At the right end of a laboratory robot's deck we want a lift-out tray for loose glassware, up to 3 kg. It has to come out to the front without tools and go back to the same place.

The deck has upright pins, 6 mm thick and 12 mm high. Take the front left pin of this field as the datum: there are two columns 74 mm apart and five rows 95 mm apart. Next to the field, another tray ends 44 mm to the left, and the deck's rim stands 164 mm to the right. The cabinet wall is 400 mm behind the datum and the deck's front edge 37 mm before it.

A post with an 8 mm stub is welded into the tray, 22 mm right of the datum and 351 mm behind it. Spilt solvent should run off. Plan for 40 a year.

The pins do the locating, so the tray is a folded sheet with ten 6.8 mm holes in its floor: 0.4 mm of play all round lets it drop on without jamming. The floor is 196 x 410 mm, within the room on every side. The pins stand 10.5 mm above it, so glasses must go between them, with 68 mm free from column to column and 89 mm from row to row: one that stands over a hole can be tipped when the tray goes back.

It is 1.5 mm stainless 304, laser-cut and bent. The side and rear walls are only 12 mm high, enough to stiffen the floor and keep glassware from sliding off. The corners stay open, so liquid runs out onto the deck.

To lift it, the front wall rises to 53.5 mm and turns forward in a 16 mm lip. An 8 mm gap parts it into two handles, each 90.5 mm wide. The lip's two corners beside the gap are rounded to 3 mm, like its outer ones: left square, they would dig into the hands that take hold there. If the lip takes half of 3 kg of glassware and 1.3 kg of tray at its edge, the bend sees 21 N x 16 mm = 336 N mm over 181 mm of width, about 5 MPa. That holds while the rear edge rests on the deck, but the rear must rise over the 12 mm pins too. If the handles alone carry the tray, 42 N hangs 205 mm behind the front wall, and the bend sees 8.6 N m, about 127 MPa. 304 yields at about 205 MPa, so it holds, but a hand should go under the floor once the front is up. The post's stub gets an 8.2 mm hole.

The model, in build123d:

```python
"""Right carrier. The origin is the middle of the floor's front edge, on the deck's surface: 60 mm right of the datum pin and 15 mm before it. x runs to the right, y to the rear and z up."""

import math
from itertools import product as combinations
from build123d import *

RIGHT = (1, 0, 0)
BACK = (0, 1, 0)
DOWN = (0, 0, -1)
UP = (0, 0, 1)


def grid(x, y, z):
    """All points from the given coordinates, each a number or several."""
    return list(combinations(*[v if isinstance(v, (list, tuple)) else (v,) for v in (x, y, z)]))


def both(middle, half):
    return middle - half, middle + half


def row(first, pitch, count):
    return [first + pitch * k for k in range(count)]


BONDED_SEAL = (4.9, 8.6, 1)
BASE_Z = (26, 114)
SHEET = 1.5
DECK_T = 3
DECK_SPACER = 10
DECK_GAP = DECK_SPACER + BONDED_SEAL[2]  # the deck stands on spacers, each with a sealing ring under it
DECK_Z = BASE_Z[1] + SHEET + DECK_GAP + DECK_T
PIN_X = row(-532, 74, 15)
PIN_Y = row(45, 95, 5)
PIN_HOLE = 6.8
PINS = grid(PIN_X, PIN_Y, DECK_Z)
HEAD_X, HEAD_Y = -502, 322  # place of a hole that only the left carrier has
TAIL_BORE = 13
CARRIERS = {
    "Left carrier": ((-590, -477), (14, 440), 32, 16, 12, 0),
    "Rack carrier": ((-473, -351), (26, 437), 95, 97, 22, 12),
    "Large bottle carrier": ((-102, 6), (30, 342), 14, 60, 12, 0),
    "Spare carrier": ((9, 109), (30, 440), 38, 92, 12, 14),
    "Small bottle carrier": ((120, 296), (30, 440), 20, 20, 16, 0),
    "Dark carrier": ((299, 386), (18, 440), 55, 32, 30, 0),
    "Right carrier": ((392, 588), (30, 440), 52, 12, 12, 16),
}
DARK_CORNER = 10
POST_STUB = 8
CARRIER_POSTS = {"Left carrier": (-534, 292), "Right carrier": (452, 396)}
RACK_KEY = (10, 12)
AXIS_WAY = {"x": Vector(RIGHT), "y": Vector(BACK), "z": Vector(UP)}
SUNK = (Align.CENTER, Align.CENTER, Align.MAX)


def facing(point, way, x=None):
    return Location(Plane(origin=point, x_dir=x, z_dir=way))


def slab(xs, ys, zs, mode=Mode.ADD):
    with Locations((sum(xs) / 2, sum(ys) / 2, sum(zs) / 2)):
        Box(abs(xs[1] - xs[0]), abs(ys[1] - ys[0]), abs(zs[1] - zs[0]), mode=mode)


def across(axis, at):
    """The sketch plane square to an axis: its coordinates are y, z for "x"; x, z for "y"; x, y for "z"."""
    return {"x": Plane.YZ.offset(at), "y": Plane.XZ.offset(-at), "z": Plane.XY.offset(at)}[axis]


def folded(axis, span, corners, t, r=0):
    """Sheet folded along an axis, with an inside radius of one thickness. It lies to the left of the line through the corners; r rounds its free corners."""
    points = [Vector(*c) for c in corners]
    ways = [(b - a).normalized() for a, b in zip(points, points[1:])]
    sides = [Vector(-w.Y, w.X) for w in ways]
    with BuildSketch(across(axis, span[0])) as section:
        with BuildLine():
            for shift in (0, t):
                last = points[0] + sides[0] * shift
                for corner, a, b, m, n in zip(points[1:], ways, ways[1:], sides, sides[1:]):
                    radius = 2 * t if a.cross(b).Z > 0 else -t
                    start = corner - a * abs(radius) * math.tan(math.radians(a.get_angle(b)) / 2)
                    centre = start + m * radius
                    arc = [centre + side * (shift - radius) for side in (m, (m + n).normalized(), n)]
                    if (arc[0] - last).length > 1e-6:
                        Line(last, arc[0])
                    ThreePointArc(*arc)
                    last = arc[2]
                Line(last, points[-1] + sides[-1] * shift)
            Line(points[0], points[0] + sides[0] * t)
            Line(points[-1], points[-1] + sides[-1] * t)
        make_face()
    sheet = Solid.extrude(section.sketch.face(), AXIS_WAY[axis] * (span[1] - span[0]))
    if r:
        ends = [across(axis, at).from_local_coords(points[k] + sides[k] * t / 2) for at in span for k in (0, -1)]
        sheet = sheet.fillet(r, [sheet.edges().sort_by_distance(end)[0] for end in ends])
    add(sheet)


def holes(points, out, d, depth):
    """Holes from the face that looks toward out."""
    with Locations(*[facing(p, out) for p in points]):
        Cylinder(d / 2, depth, align=SUNK, mode=Mode.SUBTRACT)


def carrier_at(name):
    xs, ys = CARRIERS[name][:2]
    return Vector(sum(xs) / 2, ys[0], DECK_Z)


def pins_under(xs, ys):
    return [p for p in PINS if xs[0] < p[0] < xs[1] and ys[0] < p[1] < ys[1]]


name = "Right carrier"

(left, right), (front, back), front_h, rear_h, side_h, lip = CARRIERS[name]
corner = 2 * SHEET + 0.5
ends = [(front - lip, DECK_Z + front_h)] * bool(lip) + [(front, DECK_Z + front_h), (front, DECK_Z), (back, DECK_Z), (back, DECK_Z + rear_h)]
with BuildPart() as tray, Locations(-carrier_at(name)):
    folded("x", (left + corner, right - corner), ends, SHEET, DARK_CORNER if name == "Dark carrier" else 3)
    folded("y", (front + corner, back - corner), [(left, DECK_Z + side_h), (left, DECK_Z), (right, DECK_Z), (right, DECK_Z + side_h)], SHEET, 3)
    holes(pins_under((left, right), (front, back)), DOWN, PIN_HOLE, SHEET)
    if name in CARRIER_POSTS:
        holes([(*CARRIER_POSTS[name], DECK_Z)], DOWN, POST_STUB + 0.2, SHEET)
    if name == "Left carrier":
        holes([(HEAD_X, HEAD_Y, DECK_Z)], DOWN, TAIL_BORE, SHEET)  # a drain hole
    if name == "Rack carrier":
        key = DECK_Z + rear_h + corner
        folded("x", (right - corner - RACK_KEY[0], right - corner), [(back - RACK_KEY[1], DECK_Z), (back, DECK_Z), (back, key), (back - RACK_KEY[1], key)], SHEET, 1)
    if name == "Right carrier":  # its front wall is parted into two handles
        slab(both((left + right) / 2, 4), (front - lip, front + SHEET), (DECK_Z + side_h, DECK_Z + front_h + SHEET), Mode.SUBTRACT)
        fillet(tray.edges().filter_by(Axis.Z).sort_by_distance((0, -lip, front_h))[:2], 3)  # the lip's corners beside the gap, where hands take hold

result = tray.part
```
